The forearm of a 200 kg palletizing robot is a closed box. Two side plates and a flat bottom sheet are fixed; the skin that closes the top and both ends is yours.

From the front elbow pivot, x backward and z up: the sides' inner faces are 120 mm apart. Their outline is round at both ends, radius 70 about x = 260 and x = −1,300, with a crest at z = 165 between x = −100 and 98. Bosses 104 mm across pass through at x = 260, 0 and −1,300. The 5 mm bottom sheet spans x = −1,270 to 230, its underside at z = −70.

At x = −100 the payload bends the box by 2.35 kN m. Four cables in a band 90 mm wide leave at the tip, anywhere from straight above the end pivot to 50° below level. 60 a year, indoors.

One strip of S355 sheet, 120 mm wide and 5 mm thick, goes from the bottom sheet's rear edge round the back, over the crest and round the tip. A single piece leaves only two cross seams, both on the flat underside, 30 mm inside the end pivots.

If top and bottom sheets carried all the bending, 2.35 kN m over their 216 mm spacing would be 10.9 kN, or 18 MPa in the strip. So 5 mm is ample for strength and suits the welds.

The ends are rolled to the sides' 70 mm radius and clear the bosses by 13 mm. At the crest the strip runs 14 mm below the sides' edges, which leaves a ledge for a fillet weld.

A mouth 96 mm wide opens the tip from about 10 mm behind the pivot to about 54° below level. It leaves a 12 mm strip along each side plate. The blank and mouth are laser-cut, then the sheet is bent and rolled.

The model, in CadQuery:

```python
"""Forearm wrap, from the front elbow pivot: x runs backward, y up (the brief's z) and z across."""

import math
import cadquery as cq

RATIO = 6
FORE = 1300  # front elbow to wrist
TAIL = FORE / (RATIO - 1)  # front elbow to the rear end pivot
FORE_WIDTH, FORE_WALL, FORE_RADIUS = 130, 5, 70
FORE_CREST, FORE_CREST_X, FORE_BEND, FORE_RIM = 165, (98, -100), 15, 14  # at the crest the sides stand proud of the top by their rim
FORE_SEAM = 30  # wrap and belly meet this far inside the end pivots
MOUTH = (96, 15, 230)


def polar(radius, angle):
    return radius * math.cos(math.radians(angle)), radius * math.sin(math.radians(angle))


def tangents(discs):
    """The straights of a string laid anticlockwise round the circles: start, end and heading of each."""
    lines = []
    for (x0, y0, r0), (x1, y1, r1) in zip(discs, discs[1:]):
        heading = math.atan2(y1 - y0, x1 - x0) + math.asin((r0 - r1) / math.hypot(x1 - x0, y1 - y0))
        out_x, out_y = math.sin(heading), -math.cos(heading)
        lines.append(((x0 + out_x * r0, y0 + out_y * r0), (x1 + out_x * r1, y1 + out_y * r1), heading))
    return lines


def strip(discs, thickness):
    """The section of a bent sheet whose outside follows the string."""
    outside = tangents(discs)
    inside = tangents([(x, y, r - thickness) for x, y, r in discs])

    section = cq.Workplane("XY").moveTo(*outside[0][0]).lineTo(*outside[0][1])
    for start, end, _ in outside[1:]:
        section = section.tangentArcPoint(start, relative=False).lineTo(*end)

    section = section.lineTo(*inside[-1][1]).lineTo(*inside[-1][0])
    for start, end, _ in reversed(inside[:-1]):
        section = section.tangentArcPoint(end, relative=False).lineTo(*start)
    return section.close()


FORE_DISCS = [(TAIL, 0, FORE_RADIUS), *((x, FORE_CREST - FORE_BEND, FORE_BEND) for x in FORE_CREST_X), (-FORE, 0, FORE_RADIUS)]
FORE_WRAP_PATH = [(TAIL - FORE_SEAM, -FORE_RADIUS, 0), *((x, z - FORE_RIM * (z > 0), r) for x, z, r in FORE_DISCS), (FORE_SEAM - FORE, -FORE_RADIUS, 0)]
FORE_INSIDE = FORE_WIDTH - 2 * FORE_WALL


def make_forearm_wrap():
    (width, run, angle), slope = MOUTH, math.degrees(tangents(FORE_WRAP_PATH)[-2][2]) - 180
    mouth = (
        cq.Workplane(cq.Plane(origin=(-FORE, 0, 0), xDir=(*polar(1, slope), 0), normal=(0, 0, 1)))
        .polyline([(0, 0), (run, 0), (run, 2 * FORE_RADIUS), (-2 * FORE_RADIUS, FORE_RADIUS), polar(2 * FORE_RADIUS, angle)])
        .close()
        .extrude(width / 2, both=True)
    )
    sheet = strip(FORE_WRAP_PATH, FORE_WALL).extrude(FORE_INSIDE / 2, both=True)
    return sheet.cut(mouth)  # the wrist's cables roll off the boss here, clear of every edge


result = make_forearm_wrap()
```
